This is the plate from which a robot's suction head hangs: it joins the lifting cylinder and two guide rods above to the head's square neck below. The centre of its top face is the datum.

Above:
- guide rods at x = ±100, each in a clamp with a 54 mm square foot and four M6 x 20 screws at ±20 mm, through an 8 mm flange; an M10 screw also comes up into each rod from below;
- in the middle, a cylinder coupling, 70 mm across, with M8 screws at y = ±25.

Below is the neck, 139.7 mm square. Four M8 screws at (±56, ±56) are put in from above and pass through the neck into threads in the lid of the suction drum.

The cylinder pulls 1,680 N. A hard swing adds 55 N m at each rod. The plate is lifted with every sack, so weight counts. 200 a year, used in dust.

Everything bolts to two parallel faces, so this is a flat plate with holes: 6061-T6, laser-cut, drilled and tapped, tumbled and powder-coated with the threads plugged.

The neighbours set its outline. The clamps end 127 mm from the middle, and a length of 280 mm leaves 13 mm beyond them. The width of 140 mm covers the neck.

At 19.05 mm thick, the width less two M6 threads has a section modulus of 7,740 mm³, so the 55 N m from a rod gives only about 7 MPa. The cylinder's pull goes out to the neck's screws, 56 mm to each side: 840 N a side bend the middle with 47 N m, which on 7,500 mm³ between the M8 threads gives about 6 MPa. The thickness keeps the rods parallel and gives the M6 and M8 threads full depth.

Clamp and coupling screws get threads in the plate, since the neck leaves no room for nuts under the coupling. The neck's screws have 9 mm clearance holes and the rods' end screws 11 mm, so the rods can settle to their bushes before they are tightened.

CAD program (FreeCAD, mm):

```python
"""Rod plate. z = 0 is the middle of its underside; the brief's datum, on the top face, is at z = 19.05."""

import FreeCAD as App
import Part
from FreeCAD import Vector


def grid_of(xs, ys):
    return [(x, y) for x in xs for y in ys]


def both(size):
    return -size, size


CLEAR = {3: 3.4, 4: 4.5, 5: 5.5, 6: 6.6, 8: 9, 10: 11, 12: 13.5, 16: 17.5, 20: 22, 24: 26}
GUIDE_X = 100
COUPLING_SCREWS = grid_of([0], both(25))
ROD_PLATE = (280, 140, 19.05)
NECK_SCREWS = grid_of(both(56), both(56))


def oblong(length, width, thickness, radius):
    """A block centred on the origin in x and y, with its upright edges rounded."""
    block = Part.makeBox(length, width, thickness, Vector(-length / 2, -width / 2, 0))
    upright = [e for e in block.Edges if e.BoundBox.ZLength > thickness / 2]
    return block.makeFillet(radius, upright)


def through(thickness, at, d):
    """Like holes, right through a plate. d is the thread's size if they are tapped."""
    return [Part.makeCylinder(d / 2, thickness + 2, Vector(x, y, -1)) for x, y in at]


GUIDES = grid_of(both(GUIDE_X), [0])
CLAMP_SCREWS = grid_of(both(20), both(20))
ROD_CLAMP_SCREWS = [(x + a, b) for x, _ in GUIDES for a, b in CLAMP_SCREWS]


def rod_plate():
    length, width, thick = ROD_PLATE
    holes = (through(thick, GUIDES, CLEAR[10]) + through(thick, NECK_SCREWS, CLEAR[8])
             + through(thick, COUPLING_SCREWS, 8) + through(thick, ROD_CLAMP_SCREWS, 6))
    return oblong(length, width, thick, 6).cut(holes)


result = rod_plate()
Part.show(result)
```
